In a hoist's load brake, the hanging load turns this part against a pressure plate. Three balls between them must then force the plate away and clamp the brake.

Distances are from the face of the snap ring behind the part.

- Shaft 25 mm, key 8 × 7 mm, 4 mm deep in the shaft. The snap ring takes all the thrust.
- Balls: three, 11.5 mm, at radius 23.
- Pressure plate: face at 14.8 mm with new linings. Its three tracks have a round bottom of 6 mm radius, are 4.5 mm deep at the deep end, and rise at 7.5 mm lead over 120° each.
- Under load this part turns clockwise against the plate, seen on its ball side.
- A hub with a 62 mm bore runs on its rim.
- Thrust up to 14.3 kN; in lowering, 47 N m through the tracks' deep ends.
- In oil. 1,500 a year.

For the balls to roll without skidding, both faces need the same ramp, so I repeat the plate's tracks: three of 120°, 7.5 mm lead, 4.5 mm deep falling to 2 mm, with a round deep end that the ball can push against in lowering. They become shallower anticlockwise, so a clockwise turn lifts the plate.

The disc is 11.3 mm thick. That leaves 6.8 mm under the deepest track and a 3.5 mm gap to the plate, where the balls sit 24° up the ramps; the rest is for wear. The rim is 61.94 mm, a running fit in the hub.

Each ball carries up to 4.8 kN on a small patch, so it is 16MnCr5, carburized. The blank is turned, the tracks cut with a 12 mm ball cutter, then hardened and ground. The keyway comes within 2 mm of a track, so I put the deep ends 30° and 90° away from it.

The part in CadQuery (millimetres):

```python
"""Brake cam. The snap ring's face is at Z = 70.7; the ball side faces +Z."""

import cadquery as cq

CAM = (70.7, 82)
CAM_D = 62
RAMP_R = 23
RAMP_WIDTH = 12
RAMP_DEPTH = 4.5
RAMP_LEAD = 7.5
RAMP_START = 30
CAM_KEY = (25, 8, 7, 4, 14, 77.8)


def keyway_top(key):
    return key[0] / 2 - key[3] + key[2] + 0.3


def keyed(diameter, start, end, key):
    """A turned wheel with a bore and a keyway."""
    wheel = (
        cq.Workplane("XY", origin=(0, 0, start))
        .circle(diameter / 2)
        .circle((key[0] + 0.02) / 2)
        .extrude(end - start)
        .edges("%CIRCLE")
        .chamfer(0.5)
    )
    keyway = cq.Workplane("XY", origin=(0, 0, start)).box(
        keyway_top(key), key[1], end - start, centered=(False, True, False)
    )
    return wheel.cut(keyway)


def ramps(part, face, start):
    """Cuts three ball tracks into a face; each rises from a round end to the next one."""
    centre = (RAMP_R, 0, RAMP_WIDTH / 2 - RAMP_DEPTH)
    path = cq.Wire.makeHelix(RAMP_LEAD, RAMP_LEAD / 3, RAMP_R, center=cq.Vector(0, 0, centre[2]))
    ball = (
        cq.Workplane("XY")
        .sphere(RAMP_WIDTH / 2 + 0.02)
        .rotate((0, 0, 0), (0, 1, 0), 90)
        .translate(centre)
    )
    ramp = (
        cq.Workplane(cq.Plane(origin=centre, normal=path.tangentAt(0)))
        .circle(RAMP_WIDTH / 2)
        .sweep(path, isFrenet=True)
        .union(ball)
        .translate((0, 0, face))
    )
    for k in range(3):
        part = part.cut(ramp.rotate((0, 0, 0), (0, 0, 1), start + 120 * k))
    return part


cam = keyed(CAM_D - 0.06, *CAM, CAM_KEY)
result = ramps(cam, CAM[1], RAMP_START)
```
